- Closes the slanted rear face of a robot's electronics tower, over a mains power supply.
- The face is flat, 102 mm wide and 118.8 mm long. Flanges 15 mm wide along both long sides carry M3 threads.
- Thread positions from the face's middle (across, along): (±42, ±44) and (±45, 16) mm.
- It may not overhang the face's edges, where other sheets meet it.
- It must stand 100 N from a hand pressed on its middle, and be earthed through its screws.
- Service staff take it off from outside.
- Indoors, paper dust; painted to match the tower.
- Number a year: 40.

A flat face needs only a flat sheet, so this is a laser-cut blank with no bends. At 100 x 116 mm it stays at least 1 mm inside every edge of the face and still laps each flange by 14 mm. Its corners have a 2 mm radius.

I take 1.5 mm DC01 steel. Between the flanges it spans 72 mm, so 100 N at the middle gives 1,800 N mm on a modulus of 116 x 1.5² / 6 = 43.5 mm³, or 41 MPa, well below yield.

Five 3.6 mm holes match the threads, all but the one at (-45, 16), which stays unused under the sheet. They let M3 screws find their threads despite small errors in the folded tower. The blank is tumbled to dull its edges, then powder coated. The coat is masked at the screws, so that bare steel earths the hatch.

The model, in build123d:

```python
"""Tower hatch."""

import math
from build123d import *

def grid(xs, ys, z=0):
    return [Vector(x, y, z) for x in xs for y in ys]


def level(points, z):
    return [Vector(Vector(p).X, Vector(p).Y, z) for p in points]


BASE_R = 51
BASE_REAR = -138
TOWER_TOP = 410
TOWER_KNEE = 326
TOWER_RIDGE = -54
SLOPE = math.hypot(TOWER_RIDGE - BASE_REAR, TOWER_TOP - TOWER_KNEE)
HATCH_T, HATCH_SCREWS = 1.5, grid((-42, 42), (-44, 44)) + [Vector(45, 16)]


def pad(size, r, z0, z1, at=(0, 0), mode=Mode.ADD, plane=Plane.XY):
    with BuildSketch(plane.offset(z0)) as outline:
        with Locations(at):
            RectangleRounded(*size, r)
    extrude(outline.sketch, z1 - z0, mode=mode)


def pierce(points, d, z0, z1, plane=Plane.XY):
    with BuildSketch(plane.offset(z0)) as pattern:
        with Locations(*level(points, 0)):
            Circle(d / 2)
    extrude(pattern.sketch, z1 - z0, mode=Mode.SUBTRACT)


with BuildPart() as p:
    pad((2 * BASE_R - 2, round(SLOPE) - 3), 2, 0, HATCH_T)
    pierce(HATCH_SCREWS, 3.6, 0, HATCH_T)

result = p.part
```
